At the outer end of a pool robot's roller sits a wheel. A belt drives it, and a toothed rubber-like track links it to the wheel of the other roller.

Datum: the roller tube's end face; distances are outward.
- Tube: bore 52.8 mm, four keys 1.4 wide and 1.6 high. Two opposite windows, 8.2 × 4.1 mm, are centred 9.7 mm inside, at 45° to the keys.
- Belt: T5, 10 wide, from 1 to 11; the wheel turns at half the speed of a 20-tooth pulley.
- Track: from 12.5 to 32.5. Cogs 4 high, 6 wide at the root, 3.4 at the tip, every 14.6 mm along a line 0.85 outside their roots. It must not run off outward.
- Bush: 14 mm, seat 8 long, with a barb behind it. Its 1.5 mm collar needs play before a fixed face at 37.7.
- Floor 47.5 mm below the axis; stay 10 clear.
- 5 N m in a jam; sand and water.
- 80,000 a year.

Half the pulley's speed means 40 belt teeth on the inner lane. For the track, 14 cogs a turn give a lane of 14 × 14.6 / π − 1.7, about 63.3 mm, close to the belt lane's size.

Sand would pack in blind pockets and lift the track, so the cogs enter openings right through the rim. These are 7.8 mm wide at the surface, 1.8 mm more than a cog. A 70 mm flange stops the track outward and leaves 12.5 mm to the floor.

The wheel ends 35.5 mm outside the tube, so the bush's collar ends 0.7 mm before the fixed face. Behind its 8 mm seat the bore widens to at least 15.1 mm, which gives the barb an edge.

A slotted spigot, 52.4 mm across, takes the keys, and two barbed clips snap into the windows. Inside, a 2.5 mm web and four ribs join rim and boss.

Acetal is slippery, springy enough for the clips and moulds fine teeth. The openings run out through the flange, so the mould needs no slides.

The part in CadQuery (millimetres):

```python
"""Wheel. Fine teeth for the belt on its inner lane, windows for the track on its outer lane.
z runs outward along the axle from the robot's middle; the roller tube's end face lies at z = 152."""

import math
import cadquery as cq

WALL = 2.5
DRAFT = 0.6  # degrees
TUBE_D = 57
TUBE_X = (5.2, 152)
WHEEL_FLANGE_D = 70
WHEEL_X = 187.5
WHEEL_SEAT = 52.8
SEAT_L = 8
SEAT_PLAY = 0.4
KEYS = 4
CLIP_W, CLIP_BARB, CLIP_TIP = 7, 0.8, 3
BUSH_D = 14
BUSH_L = 8
PITCH, WHEEL_TEETH, TOOTH, PITCH_LINE = 5, 40, (2.6, 1.7, 1.2), 0.42  # a tooth's root, tip and height
BELT_X = (153, 163)
TRACK_X = (164.5, 184.5)
LANE_R = 31.65
WHEEL_COGS = 14
COG = (6, 3.4, 4)
COG_PLAY = 1.8
BOTH = (-1, 1)


def tan(degrees):
    return math.tan(math.radians(degrees))


def polar(radius, degrees):
    return radius * math.cos(math.radians(degrees)), radius * math.sin(math.radians(degrees))


def rod(d, a, b, draft):
    """A round post or hole of diameter d at level a, which narrows by the draft toward level b."""
    h = abs(b - a)
    way = cq.Vector(0, 0, 1 if b > a else -1)
    return cq.Workplane(obj=cq.Solid.makeCone(d / 2, d / 2 - h * tan(draft), h, cq.Vector(0, 0, a), way))


def loft(*ends):
    """A solid with straight sides between two polygons."""
    return cq.Workplane(obj=cq.Solid.makeLoft([cq.Wire.makePolygon(end, close=True) for end in ends], True))


def turned(points, angle=360):
    """The (r, z) profile revolved about z."""
    return cq.Workplane("XZ").polyline(points).close().revolve(angle, (0, 0, 0), (0, 1, 0))


def around(shape, count, first=0):
    """Copies of the shape, evenly spaced about z."""
    copies = [shape.val().rotate(cq.Vector(0, 0, 0), cq.Vector(0, 0, 1), first + 360 * k / count) for k in range(count)]
    return cq.Workplane(obj=cq.Compound.makeCompound(copies))


def toothed(teeth, a, b):
    """A T5 pulley's teeth from level a to level b, with draft; they have their true size under the belt's middle. A groove lies on the x axis."""
    def rim(level):
        less = (abs(level - a) - abs(sum(BELT_X) / 2 - a)) * tan(0.55)
        tip, depth = teeth * PITCH / (2 * math.pi) - PITCH_LINE - less, TOOTH[2] + 0.3
        groove = [(tip, -1.55 - 0.7 * less), (tip - depth, -0.95 - 0.7 * less), (tip - depth, 0.95 + 0.7 * less), (tip, 1.55 + 0.7 * less)]
        return [(*polar(r, 360 * k / teeth + math.degrees(math.asin(w / r))), level) for k in range(teeth) for r, w in groove]
    return loft(rim(a), rim(b))


def fin(r0, r1, t, a, b):
    """A radial rib, t thick at level a, that thins toward level b."""
    def section(w, z):
        return [(r0, -w, z), (r1, -w, z), (r1, w, z), (r0, w, z)]
    return loft(section(t / 2, a), section(t / 2 - abs(b - a) * tan(DRAFT), b))


def on_clips(profile, a, b, width, draft):
    """The profile, revolved over the width of each of a spigot's two clips."""
    top = cq.Plane(origin=(0, 0, a), xDir=(1, 0, 0), normal=(0, 0, -1))
    block = cq.Workplane(top).rect(4 * TUBE_D, width).extrude(a - b, taper=draft)
    clip = turned(profile, angle=40).rotate((0, 0, 0), (0, 0, 1), -20).intersect(block)
    return around(clip, 2, 90)


def spigot_sleeve(r, a, b):
    """A sleeve that goes into the roller tube, with slots for the keys and the clips."""
    sleeve = turned([(r - 2.4, a), (r + 0.05, a), (r - 0.05, b + 0.6), (r - 0.6, b), (r - 2.2, b)])
    foot = cq.Workplane("XY", origin=(r, 0, b))
    key_slot = foot.rect(8, 2.0).extrude(a - b, taper=DRAFT)
    clip_slot = foot.rect(10, CLIP_W + 4).extrude(a - b, taper=1)
    return sleeve.cut(around(key_slot, KEYS, 45)).cut(around(clip_slot, 2, 90))


def spigot_clips(r, a, b):
    """The spigot's two barbed clips."""
    root, tip = a + 0.5, b - CLIP_TIP
    clip = [(r - 2.1, root), (r - 0.15, root), (r, b), (r + CLIP_BARB, b), (r + CLIP_BARB, b - 0.6), (r - 0.4, tip), (r - 1.5, tip)]
    return on_clips(clip, root, tip, CLIP_W, DRAFT)


def clip_ways(r, a, b, web):
    """The openings in the web, through which the mould forms the barbs."""
    back = a + web
    lean, taper = (SEAT_L + web) * tan(3), 0.15 * (SEAT_L + web) / (SEAT_L + 0.5)
    return on_clips([(r, b), (r + CLIP_BARB + 0.05, b), (r + CLIP_BARB + 0.05 + lean, back), (r - taper, back)], back, b, CLIP_W + 2 * lean, 3)


def cog_windows():
    """The track's cogs reach through the rim, where grit can't pack. They are open through the flange, for the mould."""
    def section(z, top, more):
        root, tip = (w / 2 + COG_PLAY / 2 + more for w in COG[:2])

        def flank(r):
            return root + (tip - root) * (LANE_R - r) / COG[2]
        return [(r, s * flank(r), z) for r, s in ((LANE_R - 5, -1), (top, -1), (top, 1), (LANE_R - 5, 1))]
    return around(loft(section(TRACK_X[0] - 0.3, LANE_R, 0), section(WHEEL_X, LANE_R + 1.25, 0.3)), WHEEL_COGS)


inner, step, flange, lean = TUBE_X[1], BELT_X[1] + 0.5, TRACK_X[1] + 0.5, 0.11
bar_angle = 1.5 * 360 / WHEEL_COGS
seat_r, seat_end = (WHEEL_SEAT - SEAT_PLAY) / 2, inner - SEAT_L

# the toothed lane, the track's lane and the flange
wheel = toothed(WHEEL_TEETH, step, inner).union(
    turned([(0, step), (LANE_R - lean, step), (LANE_R + lean, flange), (WHEEL_FLANGE_D / 2 - 1.5, flange), (WHEEL_FLANGE_D / 2, flange + 0.6),
            (WHEEL_FLANGE_D / 2, WHEEL_X - 0.5), (WHEEL_FLANGE_D / 2 - 0.5, WHEEL_X), (0, WHEEL_X)]))
wheel = wheel.cut(rod(56, WHEEL_X, inner + WALL, DRAFT)).cut(cog_windows())

# the hub and its ribs
wheel = wheel.union(rod(BUSH_D + 5.8, inner + 1, WHEEL_X, DRAFT))
for s in BOTH:
    wheel = wheel.union(around(fin(7.5, 28.6, 2.1, inner + 1, flange - 4), 2, s * bar_angle))

# the spigot
wheel = (
    wheel.union(spigot_sleeve(seat_r, inner, seat_end))
    .union(spigot_clips(seat_r, inner, seat_end))
    .cut(clip_ways(seat_r, inner, seat_end, WALL))
)

# the bush's bore
wheel = (
    wheel.cut(rod(BUSH_D + 1.7, inner, WHEEL_X - BUSH_L, DRAFT))
    .cut(cq.Workplane("XY", origin=(0, 0, inner)).circle(BUSH_D / 2).extrude(WHEEL_X - inner))
    .cut(rod(BUSH_D + 1, WHEEL_X, WHEEL_X - 0.9, 30))
)

result = wheel
```
